This gear drives a servo's output and sees the hardest tooth load in the train: 58 N at stall, from a torque of 0.089 N m less a tenth for friction. It turns at about 600 rpm on a fixed 0.99 mm pin, in grease.

Zero is the top of the gear it rests on, on the same pin. Both neighbours share an axis 5.75 mm away. The driver is a pinion of module 0.2, 14 teeth, shift +0.6, from -0.4 to 1.8 mm. The driven output gear has module 0.25, 35 teeth, shift -0.4, from 1.95 to 4.25 mm. A boss of the cover, which holds the pin, ends the room at 4.5 mm. Allow 0.15 mm of end play. Make 50,000 a year.

The 58 N comes first. The pinion matches the output gear at module 0.25 with 11 teeth, and a shift of +0.4 thickens their roots. The root circle is 2.33 mm over a 1.01 mm bore, so 0.66 mm of rim is left. Hardened 420 stainless takes the tooth bending, where brass would be near yield.

The wheel gets 43 teeth at module 0.2, with a shift of -0.34 to suit the 5.75 mm centres. Its 1.4 mm face stays within the driver's teeth and leaves 0.55 mm to the output gear above.

I mould wheel and pinion in one piece, since a pressed joint at this torque could slip. The overall length is 4.35 mm, which leaves the end play under the boss and covers the output gear's whole face. The long bore also spreads the load along the pin. Tooth ends are chamfered 0.15 mm for assembly.

The model, in CadQuery:

```python
"""Gear C."""

import math
import cadquery as cq

LEAD_IN = 0.3
GEAR_PLAY = 0.02
PIN_BOSS_BOTTOM = 22.5
DECK_FLOOR = 15.5
THRUST_H = 0.2
PRESSURE_ANGLE, TOPPING, ROOT_FILLET, TOOTH_CHAMFER = 20, 0.15, 0.3, 0.15
WHEEL_C = (0.2, 43, -0.34, 0.015)
PINION_C = (0.25, 11, 0.4, 0.015)
FACE_A = 0.6
FACE_B = 0.9
FACE_C = 1.4
LAYER_GAP, END_PLAY = 0.4, 0.15  # between wheels that overlap, and along each of the two stacks
A_Z = DECK_FLOOR + THRUST_H
B_Z = A_Z + FACE_A + LAYER_GAP
C_Z = B_Z + FACE_B + LAYER_GAP
PINION_C_L = PIN_BOSS_BOTTOM - END_PLAY - C_Z
PIN_D = 0.99
PIN_BORE = PIN_D + GEAR_PLAY


def tip_d(gear):
    module, teeth, shift, _ = gear
    return module * (teeth + 2 + 2 * shift - 2 * TOPPING * (shift > 0))


def root_d(gear):
    module, teeth, shift, _ = gear
    return module * (teeth - 2.5 + 2 * shift + 2 * TOPPING * (shift < 0))


def flank(gear, radius):
    """Half the angle that an involute tooth takes up at a radius."""
    module, teeth, shift, thinning = gear
    alpha = math.radians(PRESSURE_ANGLE)
    base = module * teeth / 2 * math.cos(alpha)
    roll = math.acos(min(base / radius, 1))
    thick = module * (math.pi / 2 + 2 * shift * math.tan(alpha)) - thinning
    return thick / (module * teeth) + math.tan(alpha) - alpha - math.tan(roll) + roll


def polar(radius, angle):
    return radius * math.cos(angle), radius * math.sin(angle)


def tooth_gaps(gear, z, height):
    """All the gaps of a gear, with filleted roots and a tooth on +x."""
    module, teeth, *_ = gear
    root, tip, pitch, blend = root_d(gear) / 2, tip_d(gear) / 2 + 0.01, 2 * math.pi / teeth, ROOT_FILLET * module
    start = max(root + blend, module * teeth / 2 * math.cos(math.radians(PRESSURE_ANGLE)))
    radii = [start + (tip - start) * (k / 4) ** 1.5 for k in range(5)]
    side = [(root, flank(gear, start) + blend / root), (root + blend, flank(gear, start)), *((r, flank(gear, r)) for r in radii)]
    near, far = [polar(r, angle) for r, angle in side], [polar(r, pitch - angle) for r, angle in side]

    outline = cq.Workplane("XY", origin=(0, 0, z)).moveTo(*near[0]).radiusArc(near[1], -blend)
    if start > root + blend:
        outline = outline.lineTo(*near[2])
    outline = (
        outline.threePointArc(near[3], near[4])
        .threePointArc(near[5], near[6])
        .lineTo(*polar(tip + module, pitch / 2))
        .lineTo(*far[6])
        .threePointArc(far[5], far[4])
        .threePointArc(far[3], far[2])
    )
    if start > root + blend:
        outline = outline.lineTo(*far[1])
    gap = (
        outline.radiusArc(far[0], -blend)
        .threePointArc(polar(root, pitch / 2), near[0])
        .close()
        .extrude(height)
        .val()
    )
    return cq.Workplane("XY").polarArray(0, 0, 360, teeth).eachpoint(lambda loc: gap.moved(loc))


wheel = WHEEL_C
face = FACE_C
pinion = PINION_C
length = PINION_C_L
bore = PIN_BORE

wheel_blank = cq.Workplane("XY").circle(tip_d(wheel) / 2).extrude(face).faces("<Z").edges().chamfer(TOOTH_CHAMFER)
pinion_blank = cq.Workplane("XY").circle(tip_d(pinion) / 2).extrude(length).faces(">Z").edges().chamfer(TOOTH_CHAMFER)

result = (
    wheel_blank.union(pinion_blank)
    .cut(tooth_gaps(wheel, 0, face))
    .cut(tooth_gaps(pinion, face, length - face))
    .faces(">Z")
    .workplane(origin=(0, 0, length))
    .cskHole(bore, bore + 2 * LEAD_IN, 90)
)
```
